Design the rigid insert that holds a soft rubber grip pad on the first segment of a robot finger, where a gripped object presses it with up to 110 N; 800 are needed a year. Measured from the knuckle axis along the finger and from its centreline, the segment's flat face offers two M1.6 threads 15.5 mm up at ±5 mm and two 1.4 mm holes, 1.4 mm deep, 3 mm below the axis at ±5.7 mm. The pad, with its 0.8 mm bonded skin, may stand 5 mm above that face and be as wide as the segment, which tapers from 14.6 to 12.4 mm; an 8 mm wide bracket needs the middle free up to 9.5 mm, and a thin sensor lead has to slide under the whole length. The face is flat from 4.2 mm below the axis to 26.6 mm above it, but open in the middle, 9 mm wide up to 9.5 mm and 7 mm wide beyond. In this opening a 2.5 mm thick link swings as the finger bends; it rises about 2 mm above the face at 9.5 mm and 1 mm at 14.5 mm.

Rubber alone would creep from under the screw heads, so the screws need something rigid to bear on. The shape has two legs, a bridge and pegs, with no wall that needs metal. About 115 mm² of the foot rests on the face, so 110 N presses it with just under 1 MPa. The bridge is the weakest wall: with all 110 N spread over its 4.4 mm span, 110 × 4.4 / 8 = 60.5 N mm on 9.5 × 0.9² / 6 = 1.28 mm³ is 47 MPa, which the screwed-down legs ease by holding its ends. The screws are needed for this, as each leg reaches 1.3 mm in over the opening: its 55 N tips it inward with 55 × 1.3 = 71.5 N mm, and the held end of the bridge adds up to 110 × 4.4 / 12 = 40.3 N mm. The screw, 1.5 mm outside the opening's edge, holds this with 111.8 / 1.5 = 75 N, which an M1.6 bears easily. Tough resin with a bending strength of at least 60 MPa, printed, does this without a mould.

The legs leave an 8.4 mm slot for the bracket, narrowing to 5.6 mm above it. From 14.5 mm up a bridge joins them, 0.9 mm thick, with a 4.4 mm wide groove beneath for the link and the lead. Each screw seat has 2.4 mm of resin under the head and is open to the flank.

The screws sit above the middle, so the long lower ends of the legs could spread. A 1.2 mm peg on each enters the segment's 1.4 mm hole, and the 0.2 mm of play takes up the scatter of the print.

The part in CadQuery (millimetres):

```python
"""Pad carrier. Two legs, pegged to the segment, and a bridge; the screws bear on it.

x runs across the finger and z along it, from the knuckle axis; the segment's face lies at y = -3.4, and the pad stands toward -y.
"""

import cadquery as cq

HEAD_SEAT, SCREW_HOLE = 3.7, 1.8  # for an ISO 7045 M1.6 screw
MID_JOINT = (-4.5, 32.5)
ROOT_W, TOP_W, ROOT_Z, EAR_R = 14.6, 12.4, -7.2, 3
FRAME_FRONT = -3.4
BRACKET_W = 8
ROOT_SLOT_TOP = 9.5
PAD_FRONT = -8.4
PAD_R = 4
PAD_CHANNEL = 5.6
PAD_SCREW_X, PAD_SCREW_Z, PAD_SEAT = 5, 15.5, -5.8
PAD_SKIN, CARRIER_Z, BRIDGE_Z, BRIDGE_W, BRIDGE_T = 0.8, (-4.2, 24), 14.5, 4.4, 0.9  # rigid carrier under the rubber
PEG_X = 5.7
PEG_Z = -3
PEG_D = 1.2
PEG_L = 1.2

SIDES = (-1, 1)
TOP_Z = MID_JOINT[1] + EAR_R


def finger_taper(inset=0):
    """The proximal segment seen from the palm."""
    root, top = ROOT_W / 2 - inset, TOP_W / 2 - inset
    return [(-root, ROOT_Z - 1), (root, ROOT_Z - 1), (top, TOP_Z + 1), (-top, TOP_Z + 1)]


def pad_body(inset=0):
    return (
        cq.Workplane("XZ", origin=(0, FRAME_FRONT, 0))
        .polyline(finger_taper(inset))
        .close()
        .extrude(FRAME_FRONT - PAD_FRONT - inset)
        .faces("<Y")
        .edges("not |X")
        .fillet(PAD_R - inset)
    )


def pad_slot():
    bottom = -12
    return (
        cq.Workplane("XZ")
        .center(0, (bottom + ROOT_SLOT_TOP) / 2)
        .rect(BRACKET_W + 0.4, ROOT_SLOT_TOP - bottom)
        .extrude(10)
        .edges("|Y")
        .fillet(1)
    )


def screw_notches(depth):
    """Round the pad screws' heads, and open to the flanks; depth runs from the seat toward -y."""
    return (
        cq.Workplane("XZ", origin=(0, PAD_SEAT, 0))
        .pushPoints([(s * (PAD_SCREW_X + ROOT_W) / 2, PAD_SCREW_Z) for s in SIDES])
        .slot2D(ROOT_W - PAD_SCREW_X + HEAD_SEAT, HEAD_SEAT)
        .extrude(depth)
    )


def carrier_room():
    """What a proximal pad leaves free for its carrier."""
    length = cq.Workplane("XY", origin=(0, 0, CARRIER_Z[0])).rect(20, 20).extrude(CARRIER_Z[1] - CARRIER_Z[0])
    return pad_body(PAD_SKIN).intersect(length)


ears = screw_notches(PAD_SEAT - FRAME_FRONT).intersect(pad_body())

pegs = (
    cq.Workplane("XZ", origin=(0, FRAME_FRONT, 0))
    .pushPoints([(s * PEG_X, PEG_Z) for s in SIDES])
    .circle(PEG_D / 2)
    .extrude(-PEG_L)
)

channel = (
    cq.Workplane("XZ")
    .center(0, BRIDGE_Z / 2)
    .rect(PAD_CHANNEL, BRIDGE_Z)
    .extrude(10)
    .edges("|Y")
    .fillet(2)
)

bridge_back = PAD_FRONT + PAD_SKIN + BRIDGE_T
under_bridge = (
    cq.Workplane("XY")
    .center(0, bridge_back / 2)
    .rect(BRIDGE_W, -bridge_back)
    .extrude(40)
    .edges("|Z")
    .fillet(1.8)
)

screw_holes = (
    cq.Workplane("XZ", origin=(0, PAD_SEAT, 0))
    .pushPoints([(s * PAD_SCREW_X, PAD_SCREW_Z) for s in SIDES])
    .circle(SCREW_HOLE / 2)
    .extrude(-3)
)

carrier = (
    carrier_room()
    .cut(screw_notches(5))
    .union(pegs)
    .union(ears)
    .cut(pad_slot())
    .cut(channel)
    .cut(under_bridge)
    .cut(screw_holes)
)

result = carrier
```
